Four flat control tabs of a power module need a carrier that can be wired outside the case and then set into it.

Datum: middle of the tab row, z = 0 at the case's rim.
- Tabs: upright, 0.76 mm thick, 2.8 mm wide along x, at y = ±3.15 and ±7.05 mm. Each has wings 4.8 mm wide between z = -1.2 and -2.2 mm, and passes right through.
- Case notch: x = -4.65 to 3.5 mm, y = ±8.85 mm, with ledges at z = -3.5 mm outside y = ±7.7 mm.
- Lid above: a tongue 1.6 mm wide and 1.5 mm deep runs along x at y = 0.
- Epoxy surrounds the part up to z = -1 mm.
- Push or pull: 53 N on a tab.
- Needed: 50,000 a year.
- Up to 1600 V between the two inner tabs; surface path 7 mm or more.
- Flame class V-0.

A block moulded round the tabs holds all four at their pitch and closes on their wings, so no tab needs fixing of its own. PBT with 30 % glass is stiff and insulates. It must be a flame-retardant grade with the V-0 class, since the plain one reaches only HB.

The block is 7.85 × 17.4 × 3.5 mm. It fills the notch with 0.15 mm of play and rests on both ledges, its top level with the rim. The lower edges are chamfered 0.3 mm.

A groove 1.9 mm wide and 1.65 mm deep takes the lid's tongue. It lengthens the surface between the inner tabs from 5.5 to over 8 mm, but it is also the weakest section. With 53 N on an inner tab, the moment at the groove's near edge is about 135 N mm on 7.85 × 1.85²/6 = 4.5 mm³, or 30 MPa, which this plastic carries easily.

The model, in CadQuery:

```python
"""Tab holder. Moulded round the tabs; it sits in the housing's notches, and the epoxy cap beds it.
Drawn where it sits in the module: the brief's datum is at x = 29.5, y = 0, z = 22 here."""

import cadquery as cq

DRAFT = 0.5
PLAY = 0.15  # a side, between moulded pieces
CASE_L = 93
WALL = 1.5
BOX_L = 69
SEAM_Z = 22
CORNER_R = 0.3
ROOM_L = BOX_L - 2 * WALL
SHELF_Z = 18.5
RIB_W = 1.6
WELL_X = 29.5
WELL_Y = 5.1
TONGUE_H = 1.5
TAB_W, TAB_T, TAB_PITCH, TAB_TOP, TAB_CHAMFER, DETENT_D, DETENT_DOWN = 2.8, 0.76, 3.9, 29.7, 0.6, 1.2, 3
TIP_T, TIP_L = 0.35, 1.2  # lead-in of 10 degrees, coined on both faces
TAB_Y = [side * WELL_Y + way * TAB_PITCH / 2 for side in (-1, 1) for way in (-1, 1)]
TABS = [cq.Location((WELL_X, y, TAB_TOP), (1, 0, 0), 90) for y in TAB_Y]  # the inner two stand 5.5 apart in air
TAB_L, TAIL_DOWN, TAB_R = 17.7, 16.3, 0.4  # the tail has an eye for its wire
HOLDER_X, HOLDER_W = (25, ROOM_L / 2 - PLAY), 17.4
WING_W, WING_H, WING_DOWN = 4.8, 1, TAB_TOP - SEAM_Z + 1.2


def corners(xs, ys):
    """Outline of the rectangle between two x and two y."""
    return [(xs[0], ys[0]), (xs[1], ys[0]), (xs[1], ys[1]), (xs[0], ys[1])]


TAB_SIDE = [(TAB_W / 2, -TAB_L), (TAB_W / 2, -WING_DOWN - WING_H), (WING_W / 2, -WING_DOWN - WING_H), (WING_W / 2, -WING_DOWN),
            (TAB_W / 2, -WING_DOWN), (TAB_W / 2, -TAB_CHAMFER), (TAB_W / 2 - TAB_CHAMFER, 0)]
TAB_OUTLINE = TAB_SIDE + [(-x, y) for x, y in reversed(TAB_SIDE)]


def make_tab():
    blank = (
        cq.Workplane("XY")
        .polyline(TAB_OUTLINE)
        .close()
        .extrude(TAB_T / 2, both=True)
        .edges("|Z")
        .fillet(TAB_R)
    )
    holes = (
        cq.Workplane("XY")
        .pushPoints([(0, -DETENT_DOWN), (0, -TAIL_DOWN)])
        .circle(DETENT_D / 2)
        .extrude(TAB_T, both=True)
    )
    lead_in = (
        cq.Workplane("YZ")
        .polyline([(0, TIP_T / 2), (0, TAB_T / 2), (-TIP_L, TAB_T / 2)])
        .close()
        .extrude(TAB_W, both=True)
    )
    return blank.cut(holes).cut(lead_in).cut(lead_in.mirror("XY"))


holder = (
    cq.Workplane("XY", origin=(0, 0, SEAM_Z))
    .polyline(corners(HOLDER_X, (-HOLDER_W / 2, HOLDER_W / 2)))
    .close()
    .extrude(SHELF_Z - SEAM_Z, taper=DRAFT)
    .faces("<Z")
    .edges()
    .chamfer(CORNER_R)
)
groove = (
    cq.Workplane("XY", origin=(0, 0, SEAM_Z))
    .rect(CASE_L, RIB_W + 2 * PLAY)
    .extrude(-TONGUE_H - PLAY, taper=DRAFT)
)
holder = holder.cut(groove)

tab = make_tab().val()
for place in TABS:
    holder = holder.cut(cq.Workplane(obj=tab.moved(place)))

result = holder
```
